Keep drifting spray out of a drone's hub, where a removable cover meets the floor plate.
- The cover's rim is 2.5 mm thick. Its outer corners, from the hub's centre, are (±124, ±38), (±136, ±96), (±121, ±136) and (±52, ±176) mm.
- The floor plate's edge runs 6 mm inside that line. Its underside is 1 mm above the closed rim.
- The cover comes down from above and is lifted off at every service.
- Under the plate, leg feet reach out to x = ±111 mm at the plate and ±112 mm at 3 mm below it, for y from 44 to 96 mm either side of the middle. Nuts reach y = ±157 mm.
- The seal must stay on the plate when the cover is off.
- It meets farm chemicals and rinse water.
- 300 a year.

The seal has to belong to the plate but meet a rim that lies outside it. So I make it a flat frame, stuck under the plate's edge, with a lip standing out below the rim.

It is die-cut in one piece from 3 mm closed-cell EPDM sponge. Strips would be cheaper in material but would leave joints for spray to enter. The outer edge follows the rim's outer line. The frame is 12 mm wide: 6 mm bonds to the plate and 6 mm forms the lip. The rim closes 1 mm below the plate's underside, so it presses the soft lip down by that much.

A wider frame would soon meet the leg feet: beside them its inner edge lies at x = 113 mm or more, and they reach 112 mm. Corners are rounded to 2 mm.

CAD program (CadQuery, mm):

```python
"""Rim seal. Stuck under the bottom plate's edge; the canopy's rim presses on the lip that stands out."""

import math
import cadquery as cq

GASKET_T = 3
RIM_SEAL_W = 12
CANOPY_QUARTER = [(124, 38), (136, 96), (121, 136), (52, 176)]  # corners of the rim


def inset(plan, by):
    """An anticlockwise polygon with its sides moved inward, by one amount or one for each side."""
    by = by if isinstance(by, list) else [by] * len(plan)
    sides = []
    for (x0, y0), (x1, y1), amount in zip(plan, plan[1:] + plan[:1], by):
        nx, ny = (y0 - y1) / math.hypot(x1 - x0, y1 - y0), (x1 - x0) / math.hypot(x1 - x0, y1 - y0)
        sides.append((nx, ny, nx * x0 + ny * y0 + amount))
    return [((c * e - b * f) / (a * e - b * d), (a * f - c * d) / (a * e - b * d)) for (a, b, c), (d, e, f) in zip(sides[-1:] + sides, sides)]


CANOPY_PLAN = CANOPY_QUARTER + [(-x, y) for x, y in CANOPY_QUARTER[::-1]] + [(-x, -y) for x, y in CANOPY_QUARTER] + [(x, -y) for x, y in CANOPY_QUARTER[::-1]]

seal = (
    cq.Workplane("XY")
    .polyline(CANOPY_PLAN).close()
    .polyline(inset(CANOPY_PLAN, RIM_SEAL_W)).close()
    .extrude(GASKET_T)
    .edges("|Z").fillet(2)
)

result = seal
```
